The front wheel of a rubber track turns on this fixed shaft. Measure along it from the wheel's centre plane.

1. Two arms carry it, each 25 mm thick with a 28 mm bore; their inner faces are at 41 mm each side.
2. The wheel has two plain bushes of 35 mm bore, from 6 to 32 mm each side. Thrust collars with a 34.9 mm bore are pressed on from 32 to 41 mm.
3. A vertical 6 mm spring pin in the middle of each arm, 9 mm ahead of the axis, stops the shaft turning.
4. The wheel has an oil space 10 mm wide at its centre. It is filled after assembly, from the outboard end, and then closed.
5. The track pushes the wheel rearward with up to 39 kN.
6. Frame walls stand at 67 mm each side.
7. Yearly need is 400.

Each arm takes 19.5 kN. Between the bushes the moment is 19.5 × 34.5 = 673 N m, which gives about 160 MPa in the 34.94 mm journal. C45 carries that, and its journal can be induction-hardened and ground for the bushes.

The ends step down to 27.94 mm, so the arms seat against shoulders. The shaft is 130 mm long and ends 1 mm inside each arm's outer face.

A 7 mm hole from the outboard end reaches just past the middle, where a 2.5 mm cross-hole feeds the oil space. The cross-hole is vertical: the load is horizontal, so it breaks out where bending stress is nil. An M8 x 1 plug closes the end, its head sunk in a 13 mm recess.

The pin holes cut the shaft off-centre and miss the plug's thread by 2 mm. Small flats give the drill a square start.

CAD program (CadQuery, mm):

```python
"""Idler shaft. The wheel is filled with oil for life through the plugged outer end."""

import cadquery as cq

IDLER_BUSH = (35, 39, 26)
ARM_H = 46
ARM_T = 25
ARM_IN = 41
ARM_BORE = 28
ARM_PIN_AT = 9
SLIP = 0.03

IDLER_JOURNAL_R = IDLER_BUSH[0] / 2 - SLIP
IDLER_SHAFT_END = ARM_IN + ARM_T - 1
ARM_AT, SPRING_PIN, PIN_SPOT = ARM_IN + ARM_T / 2, (6, 40), (8, 7)
OIL_WAY, OIL_WAY_END, OIL_HOLE, OIL_PLUG_DEEP = 7, -4, 2.5, 9
OIL_SEAT_D = 13
OIL_SEAT_Z = IDLER_SHAFT_END - 4.5

journal = cq.Workplane("XY").cylinder(2 * ARM_IN, IDLER_JOURNAL_R).edges("%CIRCLE").chamfer(0.8)
shaft = (
    cq.Workplane("XY")
    .cylinder(2 * IDLER_SHAFT_END, ARM_BORE / 2 - SLIP)
    .edges("%CIRCLE")
    .chamfer(1)
    .union(journal)
)

shaft = (
    shaft.faces(">Z")
    .workplane()
    .hole(OIL_SEAT_D, IDLER_SHAFT_END - OIL_SEAT_Z)
    .faces(">Z")
    .workplane(offset=OIL_SEAT_Z - IDLER_SHAFT_END)
    .cboreHole(OIL_WAY, 8, OIL_PLUG_DEEP, OIL_SEAT_Z - OIL_WAY_END)  # M8 x 1
)

oil_hole = cq.Workplane("XZ").circle(OIL_HOLE / 2).extrude(IDLER_BUSH[1] / 2, both=True)

pin_points = [(ARM_PIN_AT, -ARM_AT), (ARM_PIN_AT, ARM_AT)]
pin_holes = cq.Workplane("XZ").pushPoints(pin_points).circle(SPRING_PIN[0] / 2).extrude(ARM_H / 2, both=True)
# a flat for the drill to start on
pin_spots = (
    cq.Workplane("XZ", origin=(0, PIN_SPOT[1], 0))
    .pushPoints(pin_points)
    .circle(PIN_SPOT[0] / 2)
    .extrude(-ARM_H)
)

result = shaft.cut(oil_hole).cut(pin_holes).cut(pin_spots)
```
